The chassis of a bench instrument has a 3 mm steel floor between two upright steel walls. Its left front levelling foot pushes up on the floor near the free front edge. Design the piece that takes this load to the walls.

Measure x from midway between the walls, y rearward from the foot's axis, and z up from the floor's top face.

- The walls' inner faces are at x = -699 and +699.
- The foot is at x = -569. Its M12 stud rises 8 mm through a 13.5 mm hole in the floor; a 31 mm boss is welded underneath.
- Two brackets lie on the floor in front, ending at y = 0.
- An M5 nut, 8 mm across flats, sits at x = -620, y = 30, and needs a socket.
- The space above is free to z = 150.
- Worst load: 1,600 N upward at the foot.
- Floor and walls are welded, then coated; the room is dry.
- Quantity: 60 a year.

The floor can't carry this foot alone. The load bends a span of 1,398 mm at 130 mm from one end: 1,600 x 130 x 1,268 / 1,398 = 189,000 N mm. Even a 200 mm wide strip of 3 mm sheet would see 630 MPa.

A flat bar on edge puts the steel where it resists bending. At 6 x 50 mm its section modulus is 2,500 mm³, so the stress is 75 MPa, a third of S235's yield, without counting the floor's help.

It is 1,398 mm long, so both ends meet the walls and can be welded there as well as along the floor. Its front face lies at y = 7, which clears the foot's hole by 0.25 mm and keeps the rib over the boss. Its back face at y = 13 leaves 13 mm to the nut for a socket.

The outline is a plain rectangle, laser-cut from 6 mm plate, with no bends or holes.

The part in build123d (millimetres):

```python
"""Floor rib. Here the foot's axis is at y = -235 and the floor's top face at z = -282; x is as in the brief."""

from build123d import *

def pm(size, middle=0):
    return middle - size, middle + size


CAP_T = 6
FLOOR = -282
WALL = 699
FOOT_Y = 235


def block(xs, ys, zs, r=0, mode=Mode.ADD):
    """Extrudes a rectangle, its corners rounded by r, between the given limits."""
    size = abs(xs[1] - xs[0]), abs(ys[1] - ys[0])
    with BuildSketch(Plane((sum(xs) / 2, sum(ys) / 2, zs[0]))) as plan:
        RectangleRounded(*size, r) if r else Rectangle(*size)
    extrude(plan.sketch, zs[1] - zs[0], mode=mode)


with BuildPart() as rib:
    block(pm(WALL), pm(CAP_T / 2, 10 - FOOT_Y), (FLOOR, FLOOR + 50))

result = rib.part
```
